This is the last turning link of a hollow-wrist welding robot, to which the torch is fixed. Heights count up from the tool face.

The tool needs 55 H7 and 45 H7 bores, six M4 threads on an 85 mm circle, and a 6 mm dowel between two of them. A bearing, 70 × 86 × 8, sits with its underside at 14.85 mm. A lip seal for a 75 mm shaft lies from 8.85 to 13.85; the plate that holds it starts at 8.85. Above the bearing comes a ring gear of 50 mm bore, with six M3 threads on a 63 mm circle. It clamps the inner ring over a shim, and a centring collar on it dips up to 1 mm into the bearing. A second seal, for a 50 mm shaft, lies at 50 to 56 mm.

The torch cable and its insulation fill the 45 mm bore. Loads: 22 N m of twist, 51 N m of tilting, 427 deg/s. A 4 mm gauge pin passes 45.5 mm from the axis. 300 a year.

Nearly every face here is round and on one axis, and two of them run in lip seals. So I turn it from 42CrMo4, which gives hard-wearing seal tracks and strong threads in a thin rim.

The rim is 98 mm across and 8 mm thick. That gives the M4 screws eleven threads and keeps 0.85 mm to the plate above. The 55 mm pilot is 4 mm deep, and the 45 mm bore goes right through.

Upward, the part steps down. A 75 mm track runs in the lower seal and ends in the shoulder under the bearing. The 70 mm seat stops 1.3 mm short of the bearing's top, so the ring gear clamps the inner ring and its collar doesn't bottom. A 50 mm neck then rises to 60 mm, through the gear and the upper seal. Its wall is only 2.5 mm, but the drive torque enters lower down.

Six M3 holes run up to the gear from counterbores 4 mm deep, so the tool face stays flat. The dowel's and the gauge pin's holes are reamed through the rim.

The part in FreeCAD (millimetres):

```python
"""Tool flange. The hollow last axis: its crossed roller bearing is clamped between a shoulder and the ring gear."""

import math
import FreeCAD as App
import Part
from FreeCAD import Vector

Z = Vector(0, 0, 1)
FLANGE = 100
STOCK = 3  # holes are cut from this far above the face
LEAD_IN = 0.5
CLEAR = {3: 3.4, 4: 4.5, 5: 5.5, 6: 6.6, 8: 9, 10: 11, 12: 13.5, 16: 17}
ZERO_PIN = dict(waist=8, shoulder=8, elbow=5, roll=6, bend=5, twist=4)


def polar(r, angle):
    return r * math.cos(math.radians(angle)), r * math.sin(math.radians(angle))


def bolt_circle(pcd, angles):
    return [Vector(*polar(pcd / 2, a), 0) for a in angles]


def evenly(n, start=0):
    return [start + 360 * k / n for k in range(n)]


WRIST_SADDLE = -41
WRIST_BOTTOM = -85
TWIST_BEARING, TWIST_SEAL, FLANGE_SEAL = (70, 86, 8), (50, 62, 6), (75, 83, 5)  # a lip seal closes the gear room at each end
TWIST_NIP = 0.15
SHIM = 0.5
SHIM_ROOM = 0.8
RING_BOLTS = (63, evenly(6, 30))
TOOL_FLANGE, TOOL_PILOTS, TOOL_BOLTS, TOOL_DOWEL = (98, 7), (55, 45), (85, evenly(6)), (6, 90)  # tool face of hollow-wrist welding arms: 55 H7 and 45 H7, six M4, a 6 mm dowel
TWIST_ZERO = Vector(0, -45.5, 0)


def turned(profile):
    """(radius, height) revolved about z."""
    points = [Vector(r, 0, z) for r, z in profile]
    face = Part.Face(Part.makePolygon(points + points[:1]))
    return face.revolve(Vector(0, 0, 0), Z, 360)


def holes(spots, d, depth):
    """Cylinders that reach from below the tool face up to depth."""
    return [Part.makeCylinder(d / 2, STOCK + depth, p - Z * STOCK, Z) for p in spots]


BEARING_Z = FLANGE + WRIST_BOTTOM - TWIST_NIP
RING_Z, NECK_Z, RING_REGISTER = BEARING_Z + TWIST_BEARING[2], FLANGE + WRIST_SADDLE + 1, 1  # the ring gear's register centres its shim
NECK_ROOT_Z = RING_Z + SHIM - RING_REGISTER - SHIM_ROOM
FLANGE_OUTSIDE = [(TOOL_FLANGE[0] / 2 - LEAD_IN, 0), (TOOL_FLANGE[0] / 2, LEAD_IN), (TOOL_FLANGE[0] / 2, TOOL_FLANGE[1] + 1), (FLANGE_SEAL[0] / 2, TOOL_FLANGE[1] + 1), (FLANGE_SEAL[0] / 2, BEARING_Z - 1.5),
                  (FLANGE_SEAL[0] / 2 - LEAD_IN, BEARING_Z), (TWIST_BEARING[0] / 2, BEARING_Z), (TWIST_BEARING[0] / 2, NECK_ROOT_Z - LEAD_IN), (TWIST_BEARING[0] / 2 - LEAD_IN, NECK_ROOT_Z),
                  (TWIST_SEAL[0] / 2, NECK_ROOT_Z), (TWIST_SEAL[0] / 2, NECK_Z - 2), (TWIST_SEAL[0] / 2 - 0.7, NECK_Z)]
FLANGE_BORE = [(TOOL_PILOTS[1] / 2, NECK_Z), (TOOL_PILOTS[1] / 2, 4), (TOOL_PILOTS[0] / 2, 4), (TOOL_PILOTS[0] / 2, LEAD_IN), (TOOL_PILOTS[0] / 2 + LEAD_IN, 0)]
DOWEL_AT = Vector(*polar(TOOL_BOLTS[0] / 2, TOOL_DOWEL[1]), 0)
THROUGH = TOOL_FLANGE[1] + 3
FLANGE_HOLES = dict(
    tool=holes(bolt_circle(*TOOL_BOLTS), 4, THROUGH),
    dowel=holes([DOWEL_AT], TOOL_DOWEL[0] - 0.02, THROUGH),
    zero=holes([TWIST_ZERO], ZERO_PIN["twist"], THROUGH),
    ring=holes(bolt_circle(*RING_BOLTS), CLEAR[3], RING_Z + 1),
    counterbore=holes(bolt_circle(*RING_BOLTS), 6, 4))

result = turned(FLANGE_OUTSIDE + FLANGE_BORE)
for pattern in FLANGE_HOLES.values():
    result = result.cut(pattern)
result = result.removeSplitter()
Part.show(result)
```
